Housing for a two-jaw electric gripper, 200 a year. Datum: middle of its underside; jaws slide along y, the robot's arm is toward -x; mm.

- Jaws: neck 5.8 wide below z 3, head 9.9 wide to z 8, racks out to x ±6.9 from z 8.2 to 12.5. They bring 50 N upward when pressing, and 32 N of grip.
- Pinion: 8 across, fitted from below, z 8.25 to 12.25.
- Gear motor: upright, 13 across, 32 long, face at z 16, with a 4.9 boss and two M1.6 screws at y ±5 from below. It is put in and changed from above.
- End covers at y ±20.5: M2 at x ±9.5, z 11.5, 28.5 and 52. The one at +y carries a circuit board inside, 13 wide, z 16.75 to 51.75, which reaches in to y 13.2 with its plugs.
- Mounting plate at x -12.5: M3 screws from the +x side at y ±10, z 28; 3 mm dowels at y ±10, z 40.
- Position sensor: slot 4 wide, 3.5 deep, at z 6, +x side.
- Cable plug: 13.5 hole on top.

Everything that runs along y can be one cross-section, cut right through between the covers. I mill it from a 6061 block, 25 x 41 x 55.5 mm.

From below, the section has a 6 mm slot, a 10 mm tee from z 3, and a 14 mm room for the racks. The 3 mm lips carry the jaws. A shelf 3.5 mm thick at z 12.5 closes this guide from above. It takes the 50 N of pressing and also holds the motor.

Above the shelf a room 14 mm wide takes the motor and the board, and leaves side walls of 5.5 mm. The M3 mounting screws pass through this room, 2 mm clear of the motor.

The motor goes in through the 13.5 mm hole on top, which the cable plug then fills. An 8.5 mm hole through the lips lets the 8 mm pinion in.

The dowel holes are reamed 0.03 mm oversize, so the gripper slips on and off its pins.

CAD program (build123d, mm):

```python
"""Gripper body."""

from build123d import *

PITCH = {1.6: 0.35, 2: 0.4, 2.5: 0.45, 3: 0.5, 4: 0.7, 5: 0.8, 6: 1}  # ISO 261 coarse threads
CLEAR = {1.6: 1.8, 2: 2.4, 2.5: 2.9, 3: 3.4, 4: 4.5, 5: 5.5, 6: 6.6}  # ISO 273 clearance holes
SINK = {1.6: 3.4, 2: 4.2, 3: 6, 4: 7.5, 5: 9.5, 6: 11}  # counterbores
SINK_DEEP = {1.6: 1.8, 2: 1.2, 3: 3.2, 4: 4.2, 5: 5.5, 6: 6.5}
DOWEL_PLAY = 0.03  # the piece that goes onto a pair of dowels is reamed oversize
UP, DOWN, RIGHT, LEFT, BACK, FRONT = (0, 0, 1), (0, 0, -1), (1, 0, 0), (-1, 0, 0), (0, 1, 0), (0, -1, 0)
HANGING = (Align.CENTER, Align.CENTER, Align.MAX)


def pair(x, y):
    return [(-x, y), (x, y)]


GRIP_W = 25
GRIP_L = 41
GRIP_H = 55.5
NECK_W, TEE_W, TEE_Z, RACK_Z = 6, 10, 3, 8
GRIP_ROOM = 14
SHELF_Z = 12.5
SHELF_TOP = 16
GRIP_ROOF = 52.5
LID_SCREWS = [(x, z) for x in (-9.5, 9.5) for z in (11.5, 52, 28.5)]
GRIP_SCREWS, SIDE_SLOT_Z, SIDE_SLOT_W, SIDE_SLOT_DEEP = pair(10, 28), 6, 4, 3.5
GRIP_DOWELS = pair(10, 40)
GRIP_BOSS = 5
GRIP_HATCH = 13.5
PINION_HATCH = 8.5
GRIP_MOTOR_SCREWS = [(0, -5), (0, 5)]
RACK_LIFT = 0.2
RACK_LEDGE = RACK_Z + RACK_LIFT


def at(point, way=UP):
    return Location(Plane(origin=point, z_dir=way))


def level(points, z, way=UP):
    return [at((x, y, z), way) for x, y in points]


def bore(places, d, depth, lead_in=0):
    with Locations(*places):
        Cylinder(d / 2, depth, align=HANGING, mode=Mode.SUBTRACT)
        if lead_in:
            Cone(d / 2, d / 2 + lead_in, lead_in, align=HANGING, mode=Mode.SUBTRACT)


def tapped(places, size, depth):
    """A blind thread, with its core hole three pitches deeper."""
    bore(places, size, depth)
    bore(places, size - PITCH[size], depth + 3 * PITCH[size])


def counterbored(places, size, through, deep=None):
    bore(places, CLEAR[size], through)
    bore(places, SINK[size], deep or SINK_DEEP[size])


GRIP_DOWEL_HOLES = [at((-GRIP_W / 2, y, z), LEFT) for y, z in GRIP_DOWELS]


def lid_holes(y):
    return [at((x, y, z), BACK if y > 0 else FRONT) for x, z in LID_SCREWS]


with BuildPart() as part:
    with BuildSketch(Plane.XZ):
        Rectangle(GRIP_W, GRIP_H, align=(Align.CENTER, Align.MIN))
        for width, low, high in ((NECK_W, 0, TEE_Z), (TEE_W, TEE_Z, RACK_LEDGE), (GRIP_ROOM, RACK_LEDGE, SHELF_Z)):  # the jaws' guide
            with Locations((0, (low + high) / 2)):
                Rectangle(width, high - low, mode=Mode.SUBTRACT)
        with Locations((0, (SHELF_TOP + GRIP_ROOF) / 2)):  # motor room
            RectangleRounded(GRIP_ROOM, GRIP_ROOF - SHELF_TOP, 4.2, mode=Mode.SUBTRACT)
        with Locations((GRIP_W / 2, SIDE_SLOT_Z)):  # sensor slot
            Rectangle(2 * SIDE_SLOT_DEEP, SIDE_SLOT_W, mode=Mode.SUBTRACT)
    extrude(amount=GRIP_L / 2, both=True)
    bore([at((0, 0, GRIP_H))], GRIP_HATCH, GRIP_H - SHELF_TOP)  # the motor goes in from above
    bore([at((0, 0, 0), DOWN)], PINION_HATCH, TEE_Z)  # the pinion from below
    bore([at((0, 0, SHELF_TOP))], GRIP_BOSS, SHELF_TOP - SHELF_Z)
    counterbored(level(GRIP_MOTOR_SCREWS, SHELF_Z, DOWN), 1.6, SHELF_TOP - SHELF_Z)
    bore([at((GRIP_W / 2, y, z), RIGHT) for y, z in GRIP_SCREWS], CLEAR[3], GRIP_W)
    bore(GRIP_DOWEL_HOLES, 3 + DOWEL_PLAY, (GRIP_W - GRIP_ROOM) / 2)
    tapped(lid_holes(-GRIP_L / 2) + lid_holes(GRIP_L / 2), 2, 5)

result = part.part
```
